Three of these join the two side members of a floor-running lifting machine. One design serves all three places.

- The side members' flat inner faces stand 420 mm either side of the machine's middle. The members reach from 57 to 197 mm above the floor, and their corners are rounded to 10 mm.
- A deck plate lies on top at 197 mm. Lugs for guide rollers, 50 mm wide, hang from the underside at 57 mm, centred 75 mm left of the machine's middle.
- A lengthwise member of the same height butts against the flank of two of them.
- Largest single load: the lift cylinder stands over the middle of one and pushes down with 25.4 kN.
- Indoors and dry, painted with the chassis.
- Six a year.

The heights are given, so I look for a stock section 140 mm high. Box section 80 × 140 × 5 in S355, sawn square to 840 mm, fits between the side members and needs no shaping at its ends. Its top and bottom walls end over the side members' rounded corners, which leaves a groove 1.3 mm wide at the root and 10 mm at the surface for the weld to fill.

Taken as simply supported, the middle one sees 25.4 kN × 0.84 m / 4 = 5.3 kN m. With a section modulus of about 74,000 mm³ that is 72 MPa.

Welding both ends to the side members closes the box, and the hot air inside would blow through the last of the weld. One 6 mm hole in the underside, at mid-length, lets it out where the deck doesn't cover it. The hole lies in the most stressed wall. Even three times 72 MPa at its edge is about 216, still below yield.

The model, in build123d:

```python
"""Cross member. It lies along z from one end, and +y points down in the machine."""

from build123d import *

CHASSIS_W = 1000
MEMBER_W = 80
MEMBER_H = 140
MEMBER_T = 5
MEMBER_R = 10
MEMBER_IN = CHASSIS_W / 2 - MEMBER_W
VENT_D = 6  # lets the hot air out of a welded box
UP = (0, 0, 1)
RIGHT = (1, 0, 0)
FRONT = (0, 1, 0)
CUT = Mode.SUBTRACT


def place(x, y, z, up=UP, along=None):
    """A place whose z points "up" and whose x points "along"."""
    return Plane(origin=(x, y, z), z_dir=up, x_dir=along or (FRONT if up[0] else RIGHT)).location


def rod(d, z0, z1, mode=Mode.ADD):
    with Locations((0, 0, (z0 + z1) / 2)):
        Cylinder(d / 2, abs(z1 - z0), mode=mode)


def box_section(w, h, wall, r):
    with BuildSketch() as section:
        RectangleRounded(w, h, r)
        RectangleRounded(w - 2 * wall, h - 2 * wall, r - wall, mode=CUT)
    return section.sketch


length = 2 * MEMBER_IN

with BuildPart() as member:
    extrude(box_section(MEMBER_W, MEMBER_H, MEMBER_T, MEMBER_R), amount=length)
    with Locations(place(0, MEMBER_H / 2, length / 2, FRONT)):
        rod(VENT_D, -MEMBER_T, 0, CUT)

result = member.part
```
